A mower's round metal axle tube is screwed up against a plastic chassis. Water must not follow the screws or the cable port into the case. This part seals the curved joint between them. The datum is the port's centre, on the tube's top line; y runs along the tube.

- Tube: Ø64. The chassis faces opposite it are curved to leave a 1.6 mm gap when tightened.
- Port at y 0: Ø29.3 at the tube's surface. The chassis face round it is about Ø40.5. A spigot of the chassis, Ø27.8, passes through this part and stands in the port.
- Screws at y ±32 and ±58, each in a steel sleeve of Ø8 that lands in a Ø10 spot face on the tube. The chassis faces round them are about Ø18.
- Nothing soft may lie under a sleeve.
- Room inside the surrounding wall: 139 mm along the tube, 51 mm across.
- Hose jets, mud, −10 to 50 °C.
- Yearly need: 8,000.

The joint curves in one direction only, so a flat sheet can wrap into it and no moulded shape is needed. I use 2 mm EPDM, which stands weather and water. In the 1.6 mm gap it is squeezed by 20%, and the steel sleeves limit the squeeze.

One piece covers all five openings. It is 44 mm wide, measured round the tube, and 136 mm long, just enough to cover the port's face and the two outermost screw faces. It leaves 1.5 mm to the wall at each end.

The screw holes are Ø10, the same as the spot faces. That leaves a sealing ring about 4 mm wide round each, and 1 mm between the rubber and the sleeve. The sheet can slip 1.35 mm along the tube before the spigot stops it. So the fitter looks down each screw hole of the chassis and centres the sheet before the sleeves go in; then no rubber gets under one. The port's hole is Ø30.5, which passes the spigot, with about 5 mm of rubber outside it. Along the tube it clears the port's edge by 0.6 mm. Measured round the tube at half the sheet's thickness, that edge is 31 mm across, so the rubber stands about 0.3 mm over it on each side. That does no harm, as the seal lies outside it.

The holes are round in the flat sheet, and a steel-rule die cuts everything in one stroke.

CAD program (CadQuery, mm):

```python
"""Saddle gasket. Flat sheet, as it lies wrapped round the axle tube.

The origin is on the tube's axis, 32 mm below the port's centre; z points up and y runs along the tube.
"""

import math
import cadquery as cq

TUBE_D = 64
AXLE_SCREWS = (-58, -32, 32, 58)
SPOT_FACE = (10, 0.4)
PORT_D = 28
SADDLE_GASKET = (44, 136, 2)


def polar(d, angles):
    return [(d / 2 * math.cos(math.radians(a)), d / 2 * math.sin(math.radians(a))) for a in angles]


AXLE_HOLES = [(0, y) for y in AXLE_SCREWS]
GASKET_HOLES = [*((x, y, SPOT_FACE[0]) for x, y in AXLE_HOLES), (0, 0, PORT_D + 2.5)]

(width, length, t), r = SADDLE_GASKET, TUBE_D / 2
half = math.degrees(width / (2 * r + t))
gasket = (
    cq.Workplane("YZ")
    .moveTo(0, r + t / 2)
    .rect(length, t)
    .revolve(2 * half, (0, 0, 0), (1, 0, 0))
    .rotate((0, 0, 0), (0, 1, 0), -half)
)
for _, y, d in GASKET_HOLES:
    rim = polar(d, range(0, 360, 15))
    wires = []
    for z in (r - 6, r + 4):
        points = [cq.Vector(z * math.tan(u / (r + t / 2)), y + v, z) for u, v in rim]
        wires.append(cq.Wire.assembleEdges([cq.Edge.makeSpline(points, periodic=True)]))
    gasket = gasket.cut(cq.Workplane(obj=cq.Solid.makeLoft(wires, True)))

result = gasket
```
